Design the rib that stands in the middle and at both sides of a demolition grab's jaw. It ties the blade's seat to two cross tubes and keeps rubble in; no pin goes through it.

Datum is the jaw's pivot, u outward and v up, with the jaw open. The tubes are 95 mm at (137, 77) and 60 mm at (463, −3), hot finished and up to 1% oversize. The blade's seat is a plate from u = 573 to 598. Its top is at v = −277, and its inner face ends at −451. Above it a strip lies against u = 598 up to v = −243.

A piece caught at one end of the blade puts up to 23 kN on one rib. It acts at the edge (623, −538), 74 degrees above the u axis. Stone scrapes along the inner edge all day. 900 a year.

The rib is a curved arm from the large tube to the blade, and stone wears its edges. It is cut by laser from 20 mm wear steel of 450 HB, then welded.

Back and throat bend round centres 35 mm apart, with radii of 208 and 105 mm, so the arm is 138 mm deep at its shoulder and gets slimmer toward the blade, where it is bent less. The worst place is where it leaves the large tube: 23 kN × 0.59 m on a section of 20 × 136 mm gives about 220 MPa.

The root is a plain round of 68 mm radius about the large tube, since nothing is pinned to it. The tube holes are 1.6 mm over size, so that an oversize tube still slides through. Their centres lie 0.7 mm low, because the rib hangs on the tubes while it is tacked.

At the front a 25 mm step takes the blade's seat, so thrust along the blade goes into the rib's edge and not only into the weld. The tip below is rounded to 26 mm.

The part in OpenSCAD (millimetres):

```openscad
// Plain rib.

$fn = 360;

PIVOT_X = 345;
SWING = 74;  // from open to closed
RIB_T = 20;
BIG_TUBE = [137, 77];
BIG_TUBE_D = 95;
SMALL_TUBE = [463, -3];
SMALL_TUBE_D = 60;
// hot-finished tube is up to 1% over its size, EN 10297; the ribs hang on it while they are tacked
TUBE_PLAY = 1.6;
TUBE_HANG = 0.7;
ROOT_R = 68;
// centre and radius of the rib's outer and inner bend
BACK = [377, -120, 208];
THROAT = [378, -155, -105];
TOE = [556, -402, 26];
BLADE_U = 623;
BLADE_H = 255;
BLADE_T = 25;
BLADE_V = -(BLADE_U * cos(SWING) + PIVOT_X) / sin(SWING);  // the edges meet on the centre line
BLADE_TOP = BLADE_V + BLADE_H;
BLADE_BACK = BLADE_U - BLADE_T;
CARRIER_H = 192;
CARRIER_T = 25;
CARRIER_RISE = 6;
CARRIER_BEVEL = 35;
CARRIER_TOP = BLADE_TOP + CARRIER_RISE;
STRIP_H = 40;

// Direction of the outward normal of the line that is tangent to rounds a and b.
function normal_angle(a, b) =
    atan2(b.y - a.y, b.x - a.x) - acos((a.z - b.z) / norm([b.x - a.x, b.y - a.y]));

// Points along a round, from one normal to the next; a hollow one runs clockwise.
function arc(round, before, after) =
    let (
        left = ((after - before) % 360 + 360) % 360,
        turn = round.z < 0 ? left - 360 : left,
        n = max(1, ceil($fn * abs(turn) / 360))
    )
    round.z == 0
        ? [[round.x, round.y]]
        : [for (i = [0:n])
            let (a = before + turn * i / n)
            [round.x + round.z * cos(a), round.y + round.z * sin(a)]];

// A face bounded by lines that are tangent to the rounds [x, y, radius], taken anticlockwise.
// A negative radius is hollow, zero is a corner.
module outline(rounds) {
    n = len(rounds);
    normals = [for (k = [0:n - 1]) normal_angle(rounds[k], rounds[(k + 1) % n])];
    polygon([
        for (k = [0:n - 1])
            each arc(rounds[k], normals[(k + n - 1) % n], normals[k])
    ]);
}

module tube_hole(centre, d) {
    translate([centre.x, centre.y - TUBE_HANG])
        circle(d = d + TUBE_PLAY);
}

root = [BIG_TUBE.x, BIG_TUBE.y, ROOT_R];
seat = BLADE_BACK - CARRIER_T;
foot = CARRIER_TOP - CARRIER_H + CARRIER_T * tan(CARRIER_BEVEL);

linear_extrude(height = RIB_T)
    difference() {
        outline([
            [BLADE_BACK, CARRIER_TOP, 0],
            [BLADE_BACK, BLADE_TOP + STRIP_H, 0],
            BACK,
            root,
            THROAT,
            TOE,
            [seat, foot, 0],
            [seat, CARRIER_TOP, 0]
        ]);
        tube_hole(BIG_TUBE, BIG_TUBE_D);
        tube_hole(SMALL_TUBE, SMALL_TUBE_D);
    }
```
